Rain must stay off the avionics of a six-armed drone, and this cover does that. Heights count from its rim, distances from the drone's centre.

- Six arm roots leave every 60°, each 46 mm wide, with its top 44 mm high. Leads up to 4.5 mm thick run beside them, 26 mm off the arm's axis.
- The plate under the cover reaches 170 mm at the arms and 152 mm between them, 44 to 47 mm high.
- A receiver 42 mm across, 122 mm behind the centre, reaches 61 mm. Another, 30 x 44 mm and 112 mm to one side, reaches 60 mm. Screw heads at (±111.7, ±62) reach 57 mm.
- Posts at nose and tail take M3 screws, 23 mm high at the nose and 15 mm at the tail. Their faces stand 154.9 mm out at 23 mm height and lean inward by 3° going up.
- A barometer inside needs outside air, through a 46 x 9 mm stick-on membrane.
- It comes off for service and must not go on backwards.
- 50 a year.

Fifty shells a year suit vacuum forming, which needs one raised tool. ABS sheet of 3 mm draws down to about 1.9 mm. The walls lean by the posts' 3°, which is also the draft that frees the shell from the tool.

The roof falls 1 in 10 to front and rear from a ridge 72 mm high, so water runs off. At the rear receiver its underside would be only 72 - 12.2 - 1.9 = 58 mm high, too low for 61 mm. A raised wedge, 69 mm high, makes the room there. A shallow chevron is sunk into the roof around it.

Six routed notches, 58 mm wide and 45 mm high, clear the arm roots and the leads beside them. The two screw holes keep the posts' different heights, so the cover fits one way only. A 38 x 3 mm slot in the chevron's floor lets air through to the membrane.

The part in FreeCAD (millimetres):

```python
"""Canopy."""

import math

import FreeCAD as App
import Part
from FreeCAD import Vector

ARMS = range(6)
ARM_STEP = 60
ARM_Z = 560
POST_SIDES = (1, 4)  # the canopy is screwed on at tail and nose
CLEAR = {2.5: 2.9, 3: 3.4, 4: 4.5, 5: 5.5, 8: 9}
POST_R = 147
POST_HOLE_Z = (-8, 0)  # the tail's screw lies lower than the nose's, so that the canopy goes on one way only
CANOPY_Z, CANOPY_DRAFT = 537, 3
CANOPY_WALL = 1.9  # 3 mm sheet as it is drawn
CANOPY_CORNER, CANOPY_SIDE, CORNER_FLAT, SIDE_FLAT = 176, 158, 33, 30
RIDGE_H, ROOF_SLOPE, EAVE_ROUND, SKIRT_ROUND = 72, 0.1, 7, 12
CHEVRON = ((-156, 57, 1), (0, 63, 33), (180, 53.5, 152))  # y, height of its floor, half width of its floor
WEDGE = ((2, 62, 0.5), (36, 69, 1.5), (140, 69, 33), (151, 54, 54))  # y, height, half width of its top
FLANK_RUN = 1.4
NOTCH_W, NOTCH_H, NOTCH_ROUND = 58, 45, 4
VENT_Y, VENT_L, VENT_W = -6, 38, 3
Z_AXIS = Vector(0, 0, 1)


def tan(angle):
    return math.tan(math.radians(angle))


def turned(v, angle):
    """A vector turned about the z axis."""
    return App.Rotation(Z_AXIS, angle).multVec(v)


def star_outline(corner, corner_flat, side, side_flat):
    """Six corner flats toward the arms, and six sides drawn in between them."""
    sector = [Vector(corner, -corner_flat, 0), Vector(corner, corner_flat, 0), *(turned(Vector(side, y, 0), ARM_STEP / 2) for y in (-side_flat, side_flat))]
    return [turned(p, ARM_STEP * k) for k in ARMS for p in sector]


def skirt_at(z, inset=0):
    """How far a side of the canopy stands from the centre, z above its rim."""
    return CANOPY_SIDE - inset - z * tan(CANOPY_DRAFT)


POST_FACE = skirt_at(ARM_Z - CANOPY_Z, CANOPY_WALL) - POST_R
SKIRT_NORMAL = Vector(1, 0, tan(CANOPY_DRAFT)).normalize()
TAIL_HOLE, NOSE_HOLE = [Vector(POST_FACE - z * tan(CANOPY_DRAFT), 0, z) for z in POST_HOLE_Z]
CANOPY_HOLES = [[turned(v, ARM_STEP * (k + 0.5)) for v in (hole + Vector(POST_R, 0, ARM_Z - CANOPY_Z), SKIRT_NORMAL)] for k, hole in zip(POST_SIDES, (TAIL_HOLE, NOSE_HOLE))]


def drafted_star(bottom, top, inset, radius):
    """The star between two heights, with drafted sides and conical corners; the radius is that at the bottom."""
    points = star_outline(CANOPY_CORNER, CORNER_FLAT, CANOPY_SIDE, SIDE_FLAT)
    shift = inset + bottom * tan(CANOPY_DRAFT)
    draw_in = (top - bottom) * tan(CANOPY_DRAFT)
    faces, ends = [], []
    for before, p, after in zip(points[-1:] + points[:-1], points, points[1:] + points[:1]):
        a, b = (p - before).normalize(), (after - p).normalize()
        side = 1 if a.cross(b).z > 0 else -1  # -1 at the corners that point inward
        n1, n2 = Vector(-a.y, a.x, 0), Vector(-b.y, b.x, 0)
        centre = p + (n1 + n2) * ((shift + side * radius) / (1 + n1.dot(n2)))
        start, end = [
            (centre - n * (side * radius) + Vector(0, 0, bottom), centre - n * (side * radius - draw_in) + Vector(0, 0, top))
            for n in (n1, n2)
        ]
        line = Part.LineSegment(*start).toShape()
        faces.append(line.revolve(centre, Vector(0, 0, side), math.degrees(a.getAngle(b))))
        ends.append((start, end))
    for (_, end), (start, _) in zip(ends, ends[1:] + ends[:1]):
        faces.append(Part.Face(Part.makePolygon([end[0], start[0], start[1], end[1], end[0]])))
    caps = []
    for z in (bottom, top):
        rim = [e for f in faces for e in f.Edges if abs(e.CenterOfMass.z - z) < 1e-3]
        caps.append(Part.Face(Part.Wire(Part.sortEdges(rim)[0])))
    shell = Part.Shell(faces + caps)
    shell.sewShape()
    return Part.Solid(shell)


def trapezoid(y, foot, top, low, high):
    """An upright section across the canopy."""
    corners = [Vector(-foot, y, low), Vector(foot, y, low), Vector(top, y, high), Vector(-top, y, high)]
    return Part.makePolygon(corners + corners[:1])


def canopy_body(inset, below=0):
    """The canopy's outside, or with an inset the room under it: a gabled roof with a sunk chevron and a raised wedge."""
    ridge = RIDGE_H - inset
    body = drafted_star(-below, ridge + 1, inset, SKIRT_ROUND + EAVE_ROUND - inset)

    outline = [(-200, -below), (200, -below), (200, ridge - 200 * ROOF_SLOPE), (0, ridge), (-200, ridge - 200 * ROOF_SLOPE), (-200, -below)]
    gable = Part.Face(Part.makePolygon([Vector(-200, y, z) for y, z in outline])).extrude(Vector(400, 0, 0))
    gable = gable.makeFillet(30 - inset, [e for e in gable.Edges if e.CenterOfMass.z > ridge - 1])
    body = body.common(gable)

    # all edges round the roof, without the two long ones beside the ridge
    eaves = [e for e in body.Edges if e.BoundBox.ZMin > 40 and e.Length < 100]
    body = body.makeFillet(EAVE_ROUND - inset, eaves)

    sections = []
    for y, floor, half in CHEVRON:
        foot, top = half + inset / 3, half + inset / 3 + 16 * FLANK_RUN
        sections.append(trapezoid(y, foot, top, floor - inset, floor - inset + 16))
    body = body.cut(Part.makeLoft(sections, True, True))

    sections = []
    for y, high, half in WEDGE:
        top = max(half - inset / 3, 0.2)
        foot = top + (high - 52) * FLANK_RUN
        sections.append(trapezoid(y - inset / 2 * (y > 100), foot, top, 52 - inset, high - inset))
    return body.fuse(Part.makeLoft(sections, True, True))


canopy = canopy_body(0).cut(canopy_body(CANOPY_WALL, 1))

notch = Part.makeBox(20, NOTCH_W, 2 * NOTCH_H, Vector(CANOPY_CORNER - 14, -NOTCH_W / 2, -NOTCH_H))
notch = notch.makeFillet(NOTCH_ROUND, [e for e in notch.Edges if e.BoundBox.XLength > 19])
for k in ARMS:
    canopy = canopy.cut(notch.rotated(Vector(0, 0, 0), Z_AXIS, ARM_STEP * k))

for at, normal in CANOPY_HOLES:
    canopy = canopy.cut(Part.makeCylinder(CLEAR[3] / 2, 5, at - normal, normal))

half, r = (VENT_L - VENT_W) / 2, VENT_W / 2
vent = Part.Wire([
    Part.LineSegment(Vector(-half, VENT_Y - r, RIDGE_H), Vector(half, VENT_Y - r, RIDGE_H)).toShape(),
    Part.Arc(Vector(half, VENT_Y - r, RIDGE_H), Vector(half + r, VENT_Y, RIDGE_H), Vector(half, VENT_Y + r, RIDGE_H)).toShape(),
    Part.LineSegment(Vector(half, VENT_Y + r, RIDGE_H), Vector(-half, VENT_Y + r, RIDGE_H)).toShape(),
    Part.Arc(Vector(-half, VENT_Y + r, RIDGE_H), Vector(-half - r, VENT_Y, RIDGE_H), Vector(-half, VENT_Y - r, RIDGE_H)).toShape(),
])
canopy = canopy.cut(Part.Face(vent).extrude(Vector(0, 0, -15)))

result = canopy
Part.show(result)
```
